Two free-running wheels support the back of a 500 g cleaning robot. Each turns on a fixed 2 mm steel axle, 13 mm above the floor, inside a pocket 12 mm wide with a 14.4 mm radius about the axle. It carries a rubber tyre 26 mm in outer diameter and 10 mm wide, whose unstretched bore is 18.6 mm and which must not creep off sideways. The load is 1.4 N per wheel at about 125 rpm, on dusty and sometimes damp floors, with no upkeep. 400,000 wheels are needed a year.

The wheel has to be its own bearing, so I mould it in acetal, which runs on steel without a bush. The bore is 2.2 mm over a straight 5 mm length and slightly wider beyond it for draft. The pressure is only 1.4 N / (2 × 5 mm²) = 0.14 MPa.

The hub is 11.2 mm long in the 12 mm pocket, so the wheel floats by 0.4 mm each side and can't tilt far. The rim is 19.4 mm across and stretches the tyre's bore by 0.8 mm. A low ridge round the middle, 0.4 mm high, bites into the rubber and keeps it from walking off.

A thin web with five ribs on each side joins hub and rim, so no section is thick enough to sink. The mould parts on the ridge, which needs no side cores.

CAD program (CadQuery, mm):

```python
"""Rear wheel."""

from math import radians, tan
import cadquery as cq

THIN = 1.2
DRAFT, FINE_DRAFT = 1, 0.6
LEAD_IN = 0.3
SHAFT_RUN = 2.2
SEAT = 5
TYRE_WIDTH = 10
WHEEL_D = 19.4
WHEEL_HUB = 11.2
TYRE_BEAD = 0.4


def lean(height, angle=FINE_DRAFT):
    return height * tan(radians(angle))


def turned(*corners):
    """Revolves the (r, z) corners about z."""
    return cq.Workplane("XZ").polyline(corners).close().revolve(360, (0, 0, 0), (0, 1, 0))


def bore(d, mouth, end, land=None):
    """A straight hole with a lead-in at its mouth; a long one is straight only over the land at its end, and drafted before."""
    way = 1 if end > mouth else -1
    r = d / 2 + (lean(abs(end - mouth) - land) if land else 0)
    waist = [(d / 2, end - way * land)] if land else []
    return turned((0, mouth), (r + LEAD_IN, mouth), (r, mouth + way * LEAD_IN), *waist, (d / 2, end), (0, end))


bore_d = SHAFT_RUN

r, half, hub, web = WHEEL_D / 2, TYRE_WIDTH / 2, WHEEL_HUB / 2, 0.7
upper = [(2.3, hub), (2.4, web), (r - THIN - 0.1, web), (r - THIN, half), (r - 0.4, half), (r - 0.06, half - 0.5), (r, 0.8)]
body = turned((0, hub), *upper, (r + TYRE_BEAD, 0), *[(x, -z) for x, z in upper[::-1]], (0, -hub))
spokes = (
    cq.Workplane("XY")
    .polarArray(r / 2 + 0.6, 0, 360, 5)
    .rect(r - 2.8, 1.3)
    .extrude(half - 1.5, both=True, taper=DRAFT)
)

result = body.union(spokes).cut(bore(bore_d, -hub, hub, SEAT))
```
